Three of these gears sit between a sun and a wheel rim with internal teeth, and pass the drive outward. The sun has 18 teeth over a 14 mm face, the rim 102 over 18 mm, both module 1.25 and 20°. The planets' pins stand still, 37.5 mm from the axis.

Each gear turns on a 16 mm hardened pin with a bought needle bearing, 22 outside and 16 long, pressed into the gear. It runs in a slot 19.2 mm wide with a thrust washer on each side, 16 x 29 x 1. Gear and washers go into the slot together from the side, before the pin, so the washers mustn't fall off. Peak wheel torque is 227 N m, both ways, at up to 106 rpm of the wheel, in grease. That's 1,800 gears a year.

Sun and centre distance give 42 teeth: 2 x 37.5 / 1.25 - 18. The tips are at 55 mm.

The rim's pitch radius is 63.75 mm, so 227 N m puts 3,560 N on three planets, or 1,190 N each if they share evenly. Sun and rim load opposite flanks, so every tooth bends both ways in each turn. Over the sun's 14 mm the root stress is about 175 MPa, comfortable for case-hardened 16MnCr5, hobbed and ground. The pin sees both forces, 2.4 kN.

The gear is 18 mm wide to use the rim's whole face. Two full washers would make 20 mm, too much for the slot. Each side therefore has a recess 29.1 mm across and 0.5 deep. The washer stands out by half its thickness, leaves 0.1 mm of float per side, and stays put with grease while the pack slides in. Between the recesses, 17 mm of bore, ground 0.02 under 22, grips the needle bearing.

The part in CadQuery (millimetres):

```python
"""Second planet."""

import math
import cadquery as cq


class Gear:
    def __init__(self, module, teeth):
        self.module = module
        self.teeth = teeth

    @property
    def pitch(self):
        return self.module * self.teeth

    @property
    def tip(self):
        return self.pitch + 2 * self.module

    @property
    def backlash(self):
        """What each gear's teeth are thinned by: room for the centres' errors and for the quench."""
        return max(0.04 * self.module, 0.06)


def polar(r, angle):
    return r * math.cos(math.radians(angle)), r * math.sin(math.radians(angle))


SNUG = 0.02
HK1616 = (16, 22, 16)
SECOND_WASHER = (16.1, 29, 1)
PLANET_2 = Gear(1.25, 42)
TEETH_HALF = 9
END_FLOAT = 0.1
WINDOW_HALF = 9.6
PLANET_2_HALF, PLANET_2_SEAT = TEETH_HALF, HK1616[1] - SNUG
WASHER_RECESS, WASHER_FLOOR = SECOND_WASHER[1] + 0.1, WINDOW_HALF - END_FLOAT - SECOND_WASHER[2]  # each thrust washer is greased into a recess of its planet
PLANET_2_OUTSIDE = [(PLANET_2.tip, -PLANET_2_HALF, 0.5), (PLANET_2.tip, PLANET_2_HALF, 0.5)]
PLANET_2_SIDE = [(PLANET_2_SEAT, WASHER_FLOOR, 0.4), (WASHER_RECESS, WASHER_FLOOR), (WASHER_RECESS, PLANET_2_HALF, 0.1)]
PLANET_2_INSIDE = [(d, -z, *edge) for d, z, *edge in reversed(PLANET_2_SIDE)] + PLANET_2_SIDE


def chamfered(corners):
    """The (radius, z) points of a closed half section whose corners are (diameter, z[, chamfer])."""
    points, out = [cq.Vector(c[0] / 2, c[1]) for c in corners], []
    for k, (corner, p) in enumerate(zip(corners, points)):
        ends = [p + (q - p).normalized() * corner[2] for q in (points[k - 1], points[(k + 1) % len(points)])] if len(corner) > 2 else [p]
        out += [(e.x, e.y) for e in ends]
    return out


def tooth_arcs(gear):
    """Three-point arcs round an involute gear of 20 degrees, with a tooth on +x."""
    m, r, alpha = gear.module, gear.pitch / 2, math.radians(20)
    base, step = r * math.cos(alpha), 360 / gear.teeth
    thick = math.pi * m / 2 - gear.backlash
    involute = lambda a: math.tan(a) - a
    half = lambda at: math.degrees(thick / (2 * r) + involute(alpha) - involute(math.acos(min(base / at, 1))))
    low, top, root = r - 0.95 * m, r + 1.1 * m, r - 1.25 * m
    flank = [(at, half(at)) for at in (low, (low + top) / 2, top)]
    tooth = [[(at, -a) for at, a in flank], [(top, -half(top)), (top, 0), (top, half(top))], flank[::-1], [flank[0], (root, step / 2), (low, step - half(low))]]
    return [[polar(at, k * step + a) for at, a in arc] for k in range(gear.teeth) for arc in tooth]


def toothed(gear, low, top):
    arcs = tooth_arcs(gear)
    outline = cq.Workplane("XY", origin=(0, 0, low)).moveTo(*arcs[0][0])
    for _, middle, end in arcs:
        outline = outline.threePointArc(middle, end)
    return outline.close().extrude(top - low)


planet = (
    cq.Workplane("XZ")
    .polyline(chamfered(PLANET_2_OUTSIDE + PLANET_2_INSIDE[::-1]))
    .close()
    .revolve(360, (0, 0, 0), (0, 1, 0))
    .intersect(toothed(PLANET_2, -PLANET_2_HALF, PLANET_2_HALF))
)

result = planet
```
